- Carries the road wheel of a small robot car and takes its drive from the gear train.
- Datum: the housing's mid-plane, z = 0.
- Standard wheel fit at both ends: 5.4 mm in diameter, flats 3.6 mm apart over 8 mm, 36.8 mm from tip to tip, centred on the datum.
- Bearings: 5.5 mm bores, at z = -9.8 to -7.6 and 8.5 to 9.8. The housing's inner floor is at z = 8.2.
- An idler with a 5.5 mm bore runs free on it up to z = 4.9.
- Driving gear: 9 teeth, module 0.5, 20°, shift 0.45, axis 11.4 mm away, teeth from z = 4.8 to 8. Reduction 4 : 1.
- Torque 0.17 N m with the wheel blocked; wheel load 2 N at 29 mm from the datum.
- 200 rpm, greased. 40,000 a year.

A separate gear would need a joint good for 0.17 N m, so shaft and gear are one acetal moulding.

The gear has 36 teeth from z = 5 to 8. A blocked wheel puts 0.17 / 0.009 = 19 N on a tooth, or 46 MPa at its root if it acts at the tip. Acetal yields at about 65. An 8 mm collar stands 0.1 mm above the teeth, so that only the collar can rub on the floor.

The flats leave a section about 5.0 x 3.6 mm. Its shear stress is 170 / (0.22 x 5.0 x 3.6²) = 12 MPa, which leaves ample room.

A thick plastic bar shrinks unevenly, so core pins from both ends leave a hole of 1.6 to 2.0 mm along the axis. The gear's web is sunk by 0.8 mm. Split mould jaws form journals and flats without draft, which the bearings and the wheel need.

CAD program (CadQuery, mm):

```python
"""Output shaft."""

import cadquery as cq
from math import acos, asin, cos, degrees, pi, radians, sin, sqrt, tan

FINE_DRAFT = 0.6
BOX_THICK = 18.8
BOX_WALL = 1.2
BOX_FACE = BOX_THICK / 2
BOX_FLOOR = BOX_FACE - BOX_WALL
END_PLAY = 0.1
LEAD_IN = 0.3
MODULE = 0.5
PRESSURE_ANGLE = 20
BACKLASH = 0.06
ROOT_FILLET = 0.15
LARGE_TEETH = 36
LARGE_FORM = (LARGE_TEETH, -0.15, 1.25, 1.1)
OUTPUT_FOOT, OUTPUT_WIDE, OUTPUT_COLLAR_D = 5, 3, 8  # at stall a tooth takes 19 N, 46 MPa at its root if loaded at its tip; acetal yields at 65
OUTPUT_TOP = OUTPUT_FOOT + OUTPUT_WIDE
COLLAR_TOP = BOX_FLOOR - END_PLAY
WEB_D, WEB_RECESS = 14, 0.8
SHAFT_D, SHAFT_FLATS, SHAFT_LONG, SHAFT_FLAT_LONG, SHAFT_CORE_D = 5.4, 3.6, 36.8, 8, 1.6  # TT gearmotor shaft
SIDES = (1, -1)  # signs for the two flats and the two ends


def polar(r, angle):
    return r * cos(radians(angle)), r * sin(radians(angle))


def drafted(d, long):
    """What a core pin leaves: diameter d at its top, and wider by the fine draft at its foot."""
    return cq.Workplane(obj=cq.Solid.makeCone(d / 2 + long * tan(radians(FINE_DRAFT)), d / 2, long))


def gear_outline(form, level):
    """Involute spur gear with filleted roots at that height, one tooth on +X."""
    teeth, shift, addendum, dedendum = form
    alpha = radians(PRESSURE_ANGLE)
    pitch = MODULE * teeth / 2
    base, root, tip = pitch * cos(alpha), pitch + MODULE * (shift - dedendum), pitch + MODULE * (shift + addendum)
    # The form is (teeth, shift, addendum, dedendum)
    thick = MODULE * (pi / 2 + 2 * shift * tan(alpha)) - BACKLASH / 2

    def half_angle(r):
        roll = acos(base / r)
        return degrees(thick / (2 * pitch) + tan(alpha) - alpha - tan(roll) + roll)

    foot = sqrt(root * (root + 2 * ROOT_FILLET))
    spread = half_angle(foot) + degrees(asin(ROOT_FILLET / (root + ROOT_FILLET)))
    radii = [foot + (tip - foot) * k / 4 for k in range(5)]
    outline = cq.Workplane("XY", origin=(0, 0, level)).moveTo(*polar(root, -spread))
    for k in range(teeth):
        turn = 360 * k / teeth
        rising = [polar(r, turn - half_angle(r)) for r in radii]
        falling = [polar(r, turn + half_angle(r)) for r in reversed(radii)]
        outline = (
            outline.radiusArc(rising[0], ROOT_FILLET)
            .spline(rising[1:], includeCurrent=True)
            .lineTo(*falling[0])
            .spline(falling[1:], includeCurrent=True)
            .radiusArc(polar(root, turn + spread), ROOT_FILLET)
            .radiusArc(polar(root, turn + 360 / teeth - spread), -root)
        )
    return outline.close()


flat_start = SHAFT_LONG / 2 - SHAFT_FLAT_LONG
flats = (
    cq.Workplane("XY")
    .pushPoints([(0, side * (SHAFT_FLATS + SHAFT_D) / 2, way * (flat_start + SHAFT_FLAT_LONG / 2)) for side in SIDES for way in SIDES])
    .box(SHAFT_D, SHAFT_D, SHAFT_FLAT_LONG, combine=False)
)
shaft = (
    cq.Workplane("XY")
    .cylinder(SHAFT_LONG, SHAFT_D / 2)
    .edges("%CIRCLE")
    .chamfer(LEAD_IN)
    .cut(flats)
    .union(gear_outline(LARGE_FORM, OUTPUT_FOOT).extrude(OUTPUT_WIDE))
)

# Sunk web, and the collar that runs on the case's floor
top = cq.Workplane("XY", origin=(0, 0, OUTPUT_TOP))
shaft = shaft.cut(top.circle(WEB_D / 2).circle(OUTPUT_COLLAR_D / 2).extrude(-WEB_RECESS))
collar = cq.Workplane("XY", origin=(0, 0, OUTPUT_TOP)).circle(OUTPUT_COLLAR_D / 2).extrude(COLLAR_TOP - OUTPUT_TOP)
shaft = shaft.union(collar)

core = drafted(SHAFT_CORE_D, SHAFT_LONG / 2).translate((0, 0, -SHAFT_LONG / 2))
result = shaft.cut(core).cut(core.mirror("XY"))
```
